- Keeps a servo's leadscrew in its ball bearing when the load pulls the screw back.
- Datum: outer face of the bearing's inner ring, z = 0, z pointing away from the bearing; mm.
- Inner ring: bore 1.0, outside 1.6. The fixed outer ring starts at 2.4 across and must not be touched.
- Leadscrew's end: stainless pin 0.815 across, from z -0.05 to 3.45, chamfered 0.08 at its tip.
- Frame wall: a hole of 1.9 around the pin, up to z 0.65.
- Room beyond the wall: 2.5 across, up to z 4.5.
- Pull up to 4.2 N in use, about 9 N for a moment when the drive meets its stop; up to 14,500 rpm.
- It goes on last, from the pin's free end; the screw's other end can be backed up.
- 150,000 a year; outdoors, -5 to 50 °C.

A pressed ring needs no thread on a 0.8 mm pin and can't shake loose like a nut. I turn it from C360 brass, which cuts quickly and gives way before the steel pin does.

The end toward the bearing is a 1.6 mm sleeve. It covers the inner ring's face, stays clear of the outer ring and has 0.15 mm all round in the frame's hole.

The bore is 0.9 mm for the first 1.4 mm, then 0.8. The wide part guides the collar straight onto the pin before any force builds up, and it keeps the press to about 2 mm. There the interference is 0.015 mm, a stretch of 0.015 / 0.8 = 1.9 %. That is past the brass's yield, so the grip varies little with the pin's tolerance; the holding force is to be tested.

The outer end is a 1.8 mm head, 1.6 mm long, with a 0.4 mm groove behind it. Bearing face and bore are cut in one set-up, and the bore is reamed afterwards.

The model, in build123d:

```python
"""Collar. Pressed on until z = 0 holds the bearing's inner ring against the leadscrew's shoulder."""

import math
from build123d import *

LEAD_IN = 0.1
POCKET_X = 21.25
BEARING_W = 1
LEADSCREW_X1 = 25.7
COLLAR_BORE = 0.8
COLLAR_X = POCKET_X + BEARING_W
COLLAR_L = LEADSCREW_X1 - COLLAR_X
COLLAR_D, COLLAR_HEAD_L, GROOVE_D, GROOVE_W, SLEEVE_D = 1.8, 1.6, 1.45, 0.4, 1.6
SLEEVE_BORE, SLEEVE_BORE_L, DRILL_POINT = 0.9, 1.4, 118  # guides the collar onto its pin and keeps the press short
CENTRE_MIN = (Align.CENTER, Align.CENTER, Align.MIN)
CENTRE_MAX = (Align.CENTER, Align.CENTER, Align.MAX)

with BuildPart() as collar:
    Cylinder(GROOVE_D / 2, COLLAR_L, align=CENTRE_MIN)
    Cylinder(SLEEVE_D / 2, COLLAR_L - COLLAR_HEAD_L - GROOVE_W, align=CENTRE_MIN)
    with Locations((0, 0, COLLAR_L)):
        Cylinder(COLLAR_D / 2, COLLAR_HEAD_L, align=CENTRE_MAX)
    chamfer(collar.edges().group_by(Axis.Z)[-1], LEAD_IN)
    Cylinder(COLLAR_BORE / 2, COLLAR_L, align=CENTRE_MIN, mode=Mode.SUBTRACT)
    Cylinder(SLEEVE_BORE / 2, SLEEVE_BORE_L, align=CENTRE_MIN, mode=Mode.SUBTRACT)
    with Locations((0, 0, SLEEVE_BORE_L)):
        Cone(SLEEVE_BORE / 2, COLLAR_BORE / 2, (SLEEVE_BORE - COLLAR_BORE) / 2 / math.tan(math.radians(DRILL_POINT / 2)), align=CENTRE_MIN, mode=Mode.SUBTRACT)

result = collar.part
```
